- Pushes a coffee brewer's upper piston into its chamber, and lifts the ejector afterwards.
- Datum: the back face of the piston (49.7 mm across, held by one central M4 screw), z up.
- On that face stands the coffee hose's nipple, 16 mm from the axis and square to the line of the guides. Its collar is 9 mm across and 4 mm high; the 8 mm hose leads up and out to that side, below the crosshead.
- Guides: two 10 mm rods, 46 mm each side of the axis. Travel 101 mm.
- Drive: a bronze nut with a 15.8 mm barrel, 15 mm long, and a 40 × 18 × 4 mm flange with two screw holes 31 mm apart. At the top of travel the 10 mm screw reaches down to z 10.4, and the plate above is at z 125.4.
- At the lowest point the chamber's rim, 50 mm inside and 66 mm outside, is at z 8 and must stop the ram.
- Two 4 mm pull rods, 60 mm each side, have 7 mm heads. At rest these hang at z 120; they must be picked up after 1 mm.
- Loads: 2.36 kN up from the piston; 300 N down, shared by the pull rods.
- Steam and coffee near 95 °C. 4,000 a year.

The ram is a column with a crosshead, and must stay stiff when hot and wet. I mould it in PPS with 40% glass, in ribs and tubes instead of a solid lump.

The pull rods' heads at z 120 set the top at z 119. The nut's flange rests there, so brewing force presses the two together and doesn't load the nut's screws. The central tube has at least 180 mm² of section: 2.36 kN gives 13 MPa, without counting the webs. Its foot, 21.1 mm across, clears the nipple's collar by just under 1 mm, so it can't grow there.

The bushes are 94 mm long for rods 92 mm apart, so the ram doesn't jam when one side drags. They are cored from both ends and then drilled to 10.2 mm, because draft would spoil the fit.

The web steps out at z 8 and stops on the chamber's rim. Inside, the floor leaves 1.4 mm under the screw's tip. The 4 mm crosshead carries 150 N at each pull rod, about 13 MPa beside the bush.

The part in CadQuery (millimetres):

```python
"""Ram."""

import cadquery as cq

DRAFT = 1
DEEP = 0.55
GUIDE_R = 46
PULL_R = 60
NUT_SCREW = 15.5
BORE = 50
PISTON_H = 16
RAM_H = 119
RAM_BUSH = 25
SINK = 24
FLANGE_R = BORE / 2 + 8
PILOT = {3.9: 3.1, 2.9: 2.3}


def pair(u, v=0):
    return [(-u, v), (u, v)]


def level(z):
    return cq.Workplane("XY", origin=(0, 0, z))


def ram_moulding():
    head = RAM_H - 4
    web = [
        (BORE / 2 - 1.2, 0),
        (BORE / 2 - 1, SINK - PISTON_H),
        (FLANGE_R, SINK - PISTON_H),
        (GUIDE_R - 6, RAM_BUSH),
        (GUIDE_R - 6, head),
    ]  # its shoulder stops on the chamber's rim
    web_outline = (
        cq.Workplane("XZ")
        .polyline(web + [(-x, z) for x, z in web[::-1]])
        .close()
        .extrude(5, both=True)
    )
    body = level(head).rect(2 * (GUIDE_R - 2), 4).extrude(-head, taper=DEEP).intersect(web_outline)
    body = body.union(level(head).circle(23.3 / 2).extrude(-head, taper=DEEP))

    plate = cq.Sketch().rect(2 * (PULL_R + 6), 24).vertices().fillet(11)
    body = body.union(level(head).placeSketch(plate).extrude(RAM_H - head, taper=DRAFT))

    # the bushes are as long as they lie apart
    body = body.union(
        level(head).pushPoints(pair(GUIDE_R)).circle(17 / 2).extrude(RAM_BUSH - head, taper=DEEP)
    )
    body = body.union(level(head).pushPoints(pair(NUT_SCREW)).circle(7 / 2).extrude(-7, taper=DRAFT))

    core = (
        cq.Workplane("XZ")
        .polyline([(0, RAM_H), (8.35, RAM_H), (7.3, 4), (4.6, 4), (4.4, 9), (0, 9)])
        .close()
        .revolve(360, (0, 0, 0), (0, 1, 0))
    )
    body = body.cut(core)

    for d, places, z in ((4.7, pair(PULL_R), head), (PILOT[2.9], pair(NUT_SCREW), RAM_H - 9)):
        body = body.cut(level(RAM_H).pushPoints(places).circle(d / 2).extrude(z - RAM_H, taper=DEEP))
    return body


result = (
    ram_moulding()
    .cut(level(0).pushPoints(pair(GUIDE_R)).circle(10.2 / 2).extrude(RAM_H))
    .cut(level(0).circle(4 / 2).extrude(RAM_H))
)
```
